- This post forms the leaning part of a cabinet's front corner, 10° back from upright, beside two process chambers.
- Datum: lower end, on the post's axis; distances run up the post.
- Both ends meet upright 30 mm square posts, with the axes crossing at 0 and 1,140 mm.
- A level 30 mm side rail meets the rear face at 558 mm.
- Two front panels are held by M6 screws on the centreline at 37.6, 513.6, 620.6 and 1,094.6 mm.
- On the right-hand post only, two door clamps of 270 N each pull on M4 screws at 220.1, 241.1, 791.1 and 812.1 mm, 3 mm from the centreline toward the machine's middle.
- Compression: 1,410 N, from a quarter of 290 kg (711 N) and a 500 N sideways pull 1.39 m above the foot (695 N m / 0.498 m / 2 = 698 N).
- Sideways bending: 71 N m at each end, from the same pull shared by four posts (125 N x 1.14 m / 2); no diagonal braces this part of the frame sideways.
- Wet cleanroom, no paint.
- 120 a year; one design for both sides is preferred.

Two upright posts, two panels and two door clamps set the places on this post. It is 30 x 3 mm square tube in 304, sawn to 1,140 mm along its axis and welded in; the bare steel stands the wet without paint.

Each end turns through 10°, so each is cut at 5° to match its neighbour's outline. The bends are opposite, which makes the two cuts parallel.

Four 9 mm holes take M6 blind rivet nuts for the panels, and four 6 mm holes take M4 ones for the clamps. The clamps thus pull on steel as well as on the front panel. A thread cut in the 3 mm wall would have only three or four turns.

All eight holes are drilled in both posts. On the left the M4 holes stay empty behind the panels, which is simpler than keeping two kinds of post.

Across a 9 mm hole 284 mm² remains: 1,410 / 284 = 5 MPa. Sideways bending adds more: the section modulus there is 2,470 mm³, and 71,000 / 2,470 = 29 MPa. Each clamp bends the right-hand post forward between the side rail and one end, by at most 270 N x 0.582 m / 4 = 39 N m; across a 6 mm hole the section modulus that way is 2,130 mm³, and 39,000 / 2,130 = 18 MPa. Together that is 52 MPa at most, as the peaks lie apart, against a yield strength of about 205 MPa for 304.

CAD program (FreeCAD, mm):

```python
"""Slope post."""

import math
import FreeCAD as App
import Part
from FreeCAD import Vector

WIDTH = 540
TILT = 10
CHAMBER_PANEL = 570
PANEL_T = 12
SKIN_T = 6
MITRE = math.tan(math.radians(TILT / 2))
HEAD_UP = (314, 896)  # door centres, measured up the slope
TUBE = 30
TUBE_WALL = 3
TUBE_R = 4
POST_X = WIDTH / 2 - SKIN_T - TUBE / 2
POST_Y = PANEL_T + TUBE / 2
CHAMBER_SCREW_UP = ((40, 516), (623, 1097))
CLAMP_X = 229
CLAMP_UP = (-81, -92)
CLAMP_POST_HOLES = [(17, y) for y in (-10.5, 10.5)]  # the outer screws take the door's load into the post
CLAMP_NUTS = [(CLAMP_X - POST_X + x, door + up + y - POST_Y * MITRE) for door, up in zip(HEAD_UP, CLAMP_UP) for x, y in CLAMP_POST_HOLES]
RIVET_NUT, RIVET_NUT_HEAD = {4: (6, 11, 5.5), 5: (7, 13, 5.5), 6: (9, 15, 6)}, 0.5  # hole, length, and depth at which the thread starts


def rounded_bar(width, radius, length):
    """Square bar along Z with rounded corners, longer than length by TUBE at each end."""
    bar = Part.makeBox(width, width, length + 2 * TUBE, Vector(-width / 2, -width / 2, -TUBE))
    return bar.makeFillet(radius, [e for e in bar.Edges if e.BoundBox.ZLength > length])


def square_tube(length, foot=0, top=0):
    """Frame tube along Z, its ends mitred toward +Y by the given angles."""
    tube = rounded_bar(TUBE, TUBE_R, length).cut(rounded_bar(TUBE - 2 * TUBE_WALL, TUBE_R - TUBE_WALL, length))
    foot_rise = TUBE * math.tan(math.radians(foot))
    top_rise = TUBE * math.tan(math.radians(top))
    side = Part.Face(Part.makePolygon([
        Vector(-TUBE, -TUBE, foot_rise),
        Vector(-TUBE, TUBE, -foot_rise),
        Vector(-TUBE, TUBE, length - top_rise),
        Vector(-TUBE, -TUBE, length + top_rise),
        Vector(-TUBE, -TUBE, foot_rise),
    ]))
    return tube.common(side.extrude(Vector(2 * TUBE, 0, 0)))


def rivet_nut_hole(z, d=6, across=0):
    """The outside of a countersunk rivet nut, and so of its hole, in the -Y face of the tube."""
    radius = RIVET_NUT[d][0] / 2
    depth = 2 * TUBE_WALL  # clear through the wall
    origin = Vector(across, -TUBE / 2, z)
    points = [(0, 0), (radius + RIVET_NUT_HEAD, 0), (radius, RIVET_NUT_HEAD), (radius, depth), (0, depth), (0, 0)]
    section = Part.Face(Part.makePolygon([origin + Vector(r, down, 0) for r, down in points]))
    return section.revolve(origin, Vector(0, -1, 0), 360)


post = square_tube(2 * CHAMBER_PANEL, -TILT / 2, -TILT / 2)
holes = [rivet_nut_hole(up - POST_Y * MITRE) for pair in CHAMBER_SCREW_UP for up in pair]
holes += [rivet_nut_hole(z, 4, x) for x, z in CLAMP_NUTS]

result = post.cut(holes)
Part.show(result)
```
